This beam carries a moving microscope head over a wafer table. Datum: front face x = 0, near end y = 0, underside z = 0.

- Post: under y 248 to 320. M8 bolts at x 35, y 270 and 300; 8 mm dowels at x 55, y 260 and 308.
- Front: two 9 mm rails, centred at z 12 and 112, y 4 to 294, M3 every 20 mm. Their carriages stand 10 mm above the rail seats and carry a flat plate.
- Between the rails: a magnet track 14 mm thick, z 48 to 93, which the plate must clear; below it a tape scale at z 34, read by a head 15 mm high. At the far end of travel the leads of this head and of the motor's coil bow out to about y 320, at z 32 to 51.
- Top: two stops at y 38 and 305 and a transport lock at y 105, all M4. Back: a cable tray, three M4 at z 28.

The head weighs 15 N and reaches out to y 35. The beam's own bending may lower it by 0.2 µm. Clean room, 20 ±1 °C. We need 20 a year.

The load is small but the sag allowance is 0.2 µm, and the head works 213 mm out from the post. Granite laps straight and moves little with temperature. At 70 x 125 mm and about 50 GPa it sinks 15 x 213³ / (3 x 50,000 x 11,000,000) = 0.09 µm.

It is sawn, milled and lapped. The rail seats are open rebates 1.5 mm deep. The lower has a shoulder at z 16.5 that locates its rail; the upper rail stands 1.5 mm off its shoulder and is set from the lower one. The plate then runs 8.5 mm in front of the beam. The track's recess is 6.5 mm deep, so the track stands 7.5 mm proud and clears the plate by 1 mm. The scale lies in a deeper channel, 20 mm, which takes the whole read head. From its far end a relief 4 mm deep, z 26 to 57, runs out through the end of the beam and gives the leads room.

Granite will not hold small threads, so every screw gets a blind bore for a bonded insert: 7.2 mm across for M3, 15.2 mm for M8. The exposed end edges that run front to back have 3 mm chamfers against chipping. The upright ones and the beam's four long edges are drawn sharp, and need a 1 mm chamfer before the beam is made.

The model, in FreeCAD:

```python
"""Beam."""

import FreeCAD as App
import Part
from FreeCAD import Vector

UP = Vector(0, 0, 1)
DOWN = Vector(0, 0, -1)
LEFT = Vector(-1, 0, 0)
NEAR = Vector(0, -1, 0)
FAR = Vector(0, 1, 0)
BOTH = (-1, 1)


def pos(x, y, z, turn=0):
    return App.Placement(Vector(x, y, z), App.Rotation(UP, turn))


def spots(out, points):
    """Mouths of holes, their z axes pointing out of the piece."""
    return [App.Placement(Vector(*point), App.Rotation(UP, out)) for point in points]


def sunk(place, mouths, depth=0):
    """The mouths of a placed piece, followed so deep into their holes."""
    return [place * mouth * pos(0, 0, -depth) for mouth in mouths]


def seen(place, mouths):
    """The mouths of another piece, from the origin of the piece at this place."""
    return [place.inverse() * mouth for mouth in mouths]


def facing(point, out, along):
    return App.Placement(Vector(*point), App.Rotation(along, out.cross(along), out, "ZXY"))


INSERTS = {3: (7, 12), 4: (9, 13), 8: (15, 24)}  # diameter and length
GLUE = 0.1
SEAT_ROOM = 0.7
SHEET = 3.04
BED_W = 215
TRACK_L, SHORT_TRACK_L, TRACK_W, TRACK_T, POLE_PAIR = 99, 66, 45, 14, 16.5


def track_holes(length):
    return spots(UP, [(POLE_PAIR * i, TRACK_W - 5, TRACK_T) for i in range(1, round(length / POLE_PAIR), 2)])


BEAM_X, BEAM_Y, BEAM_Z, BEAM_T, BEAM_L, BEAM_H = 490, -33, 168, 70, 320, 125
BEAM, BEAM_TOP, BEAM_BACK = pos(BEAM_X, BEAM_Y, BEAM_Z), BEAM_Z + BEAM_H, BEAM_X + BEAM_T
RISER_LAP = 13
BEAM_PIN_D = 8
BEAM_PIN_L = 30
RISER = pos(BEAM_X, BED_W - RISER_LAP, 0)
BEAM_BOLTS = spots(DOWN, [(BEAM_T / 2, y, 0) for y in (35, 65)])  # all M8 in the granite take 12 N m
BEAM_PINS = spots(DOWN, [(55, y, BEAM_Z) for y in (25, 73)])  # potted while the beam is set square to the riser's cheek
BEAM_CHAMFER, RECESS_Y, RECESS_Z, RECESS_R, RECESS, HEAD_RECESS = 3, (6, 294), 26, 4, 6.5, 20
RAIL_W = 9
RAIL_H = 6.5
RAIL_PITCH = 20
RAIL_SEAT = 1.5
RAIL_Y = 116
RAIL_Z = (180, 280)
BEAM_RECESSES = [(RECESS_Y, (RECESS_Z, 100), RECESS), (RECESS_Y, (RECESS_Z, 48), HEAD_RECESS), ((280, BEAM_L + 10), (RECESS_Z, 57), 4)]  # y, z, depth
RAIL_SHOULDERS = (RAIL_Z[0] - BEAM_Z + RAIL_W / 2, RAIL_Z[1] - BEAM_Z - 6)  # the lower rail lies against its shoulder; the upper is set from it
BEAM_RECESSES += [((-10, 299), z, RAIL_SEAT) for z in ((-10, RAIL_SHOULDERS[0]), (RAIL_SHOULDERS[1], BEAM_H + 10))]
RAILS = [facing((BEAM_X + RAIL_SEAT, RAIL_Y, z), LEFT, NEAR) for z in RAIL_Z]
RAIL_HOLES = spots(UP, [((i - 6.5) * RAIL_PITCH, 0, RAIL_H) for i in range(14)])
Y_TRACK_Y, Y_TRACK_Z = 248, 216
Y_TRACKS = [facing((BEAM_X + RECESS, Y_TRACK_Y - i * TRACK_L, Y_TRACK_Z), LEFT, NEAR) for i in range(3)]
STOP_T = 12
STOP_X = 532
STOPS = [pos(STOP_X, -1, BEAM_TOP), pos(STOP_X, 278, BEAM_TOP, 180)]
Y_LOCKS = spots(UP, [(STOP_X + s * 13, 72, BEAM_TOP) for s in BOTH])
STOP_HOLES = spots(UP, [(s * 13, STOP_T / 2, 0) for s in BOTH])
Y_TRAY_L = 190
Y_TRAY = pos(BEAM_BACK, Y_TRAY_L, 178, -90)
Y_TRAY_HOLES = spots(FAR, [(x, SHEET, 18) for x in (20, 95, 170)])
Y_TRACK_SEATS = [p for track, length in zip(Y_TRACKS, (TRACK_L, TRACK_L, SHORT_TRACK_L))
                 for p in sunk(track, track_holes(length), TRACK_T)]
RAIL_SEATS = [p for rail in RAILS for p in sunk(rail, RAIL_HOLES, RAIL_H)]
STOP_SEATS = [p for stop in STOPS for p in sunk(stop, STOP_HOLES)]
BEAM_INSERTS = {3: Y_TRACK_SEATS + RAIL_SEATS, 4: STOP_SEATS + sunk(Y_TRAY, Y_TRAY_HOLES, SHEET) + Y_LOCKS,
                8: sunk(RISER, BEAM_BOLTS, BEAM_Z)}
BEAM_PIN_SEATS = seen(BEAM, sunk(RISER, BEAM_PINS))


def holes(mouths, d, depth):
    return [Part.makeCylinder(d / 2, depth, mouth.Base, mouth.Rotation.multVec(DOWN)) for mouth in mouths]


def along_x(box, length):
    return [e for e in box.Edges if e.BoundBox.XLength > length / 2]


beam = Part.makeBox(BEAM_T, BEAM_L, BEAM_H)
across = along_x(beam, BEAM_T)
beam = beam.makeChamfer(BEAM_CHAMFER, [e for e in across
                                       if e.CenterOfMass.z > BEAM_H / 2 or e.CenterOfMass.y < BEAM_L / 2])
for (y0, y1), (z0, z1), depth in BEAM_RECESSES:
    recess = Part.makeBox(depth, y1 - y0, z1 - z0, Vector(0, y0, z0))
    beam = beam.cut(recess.makeFillet(RECESS_R, along_x(recess, depth)))
drills = []
for m, mouths in BEAM_INSERTS.items():
    drills += holes(seen(BEAM, mouths), INSERTS[m][0] + 2 * GLUE, INSERTS[m][1] + SEAT_ROOM)
drills += holes(BEAM_PIN_SEATS, BEAM_PIN_D + 2 * GLUE, BEAM_PIN_L / 2 + SEAT_ROOM)
for drill in drills:
    beam = beam.cut(drill)

result = beam.removeSplitter()
Part.show(result)
```
